We need 150,000 fan blades a year, three for each 40 cm floor fan, turning at up to 1,300 rpm, clockwise seen from the front. Each sits on the front of a steel arm that sets it at 22° and is pressed to whatever curve the blade takes. The arm reaches 75 mm from the axis and offers three 4.2 mm holes: one on its centre line 48 mm out, and two 66 mm out, 26 mm to either side. Inside the guard the blades may sweep 410 mm across and 40 mm to the front and rear of the arms' middle. Indoor air, some dust, and now and then a wipe with a damp cloth.

Thin metal keeps the pull on the arm low. In aluminium 5052-H32, 1 mm thick, a blade weighs about 49 g, and at 1,300 rpm it pulls with 0.049 × 0.12 m × 136² ≈ 110 N, shared by three 4 mm rivets. The alloy doesn't rust, so it stays bare.

Flat sheet this thin bends easily, so two forms stiffen it. The whole blade is curved to a 600 mm radius, which also helps it to turn the air. A closed bead, 0.9 to 1.2 mm deep, runs round the outer part; it starts beyond 90 mm, clear of the arm's seat. Its centre line runs straight between rounded corners, and the curved sheet falls away from each straight. With a single straight of 78 mm on the inner side, that would be 78² / (8 × 600) ≈ 1.3 mm, and the bead would fade out for some 17 mm in the middle. So the line has ten corners, at most 35 mm apart across the blade, and loses no more than 35² / (8 × 600) ≈ 0.26 mm.

The outline is broad, with its leading edge swept forward, and sweeps about 400 mm across. It has no sharp corners.

The sheet is blanked, curved and beaded in one stroke, then trimmed and pierced, so the holes stay true to the finished curve. Buffing takes the burr off the edge.

The part in CadQuery (millimetres):

```python
"""Blade."""

import cadquery as cq
from math import asin, degrees, sin, tan

BLADE_T = 1
CAMBER_R = 600
BLADE_OUTLINE = [(5, 36), (28, 41), (40, 56), (47, 78), (59, 98), (76, 115), (96, 128), (110, 134), (116, 143), (110, 159), (92, 177),
                 (64, 192), (32, 197), (4, 190), (-21, 175), (-41, 151), (-55, 120), (-60, 90), (-54, 66), (-39, 48), (-18, 39)]
# x, y, corner radius; the sides are straight, so none spans more than 35 in x, or the cambered sheet would leave the bead
BEAD_OUTLINE = [(-45, 102, 10), (-16, 94, 60), (12, 95, 60), (38, 105, 40), (67, 134, 60),
                (98, 150, 8), (63, 179, 45), (29, 183, 60), (-6, 171, 60), (-40, 132, 50)]
BEAD_R, BEAD_H = 5, 1.2
BLADE_RIVETS = [(-26, 66), (0, 48), (26, 66)]
BLADE_RIVET_HOLE = 4.2


def swept(edges, d):
    start = cq.Plane(origin=edges[0].startPoint(), normal=edges[0].tangentAt(0))
    path = cq.Wire.assembleEdges(edges)
    return cq.Workplane(start).circle(d / 2).sweep(path, transition="transformed")


def on_camber(x, y, lift=0):
    """A place on the blade's back, or `lift` before it, with z square to the sheet."""
    return (
        cq.Location((0, y, CAMBER_R))
        * cq.Location((0, 0, 0), (0, 1, 0), -degrees(asin(x / CAMBER_R)))
        * cq.Location((0, 0, lift - CAMBER_R))
    )


def bead_edges():
    """The bead's centre line: a straight and a rounded corner for each point of the outline."""
    points = [cq.Vector(*on_camber(x, y, BEAD_R - BEAD_H).toTuple()[0]) for x, y, _ in BEAD_OUTLINE]
    corners = []
    for i, (p, (_, _, r)) in enumerate(zip(points, BEAD_OUTLINE)):
        back = (points[i - 1] - p).normalized()
        ahead = (points[(i + 1) % len(points)] - p).normalized()
        half = back.getAngle(ahead) / 2
        corners.append((
            p + back * (r / tan(half)),
            p + (back + ahead).normalized() * (r / sin(half) - r),
            p + ahead * (r / tan(half)),
        ))
    edges = []
    for i, corner in enumerate(corners):
        edges.append(cq.Edge.makeLine(corners[i - 1][2], corner[0]))
        edges.append(cq.Edge.makeThreePointArc(*corner))
    return edges


def blade_above(lift):
    """What lies before the blade's back, or before a face `lift` in front of it. The bead is pressed in from the front."""
    form = (
        cq.Workplane("XZ", origin=(0, 120, CAMBER_R))
        .circle(CAMBER_R - lift)
        .extrude((220 + lift) / 2, both=True)
        .intersect(cq.Workplane(origin=(28, 120, 15)).box(220 + lift, 220 + lift, 50 + lift))
    )
    bead = bead_edges()
    middle = len(bead) // 2
    for half in (bead[:middle], bead[middle:]):
        form = form.union(swept(half, 2 * (BEAD_R - lift)))
    return form


blade = (
    cq.Workplane("XY")
    .spline(BLADE_OUTLINE, periodic=True, makeWire=True)
    .extrude(30, both=True)
    .intersect(blade_above(0))
    .cut(blade_above(BLADE_T))
)
for p in BLADE_RIVETS:
    blade = blade.cut(cq.Workplane(cq.Plane(on_camber(*p))).circle(BLADE_RIVET_HOLE / 2).extrude(5, both=True))

result = blade
```
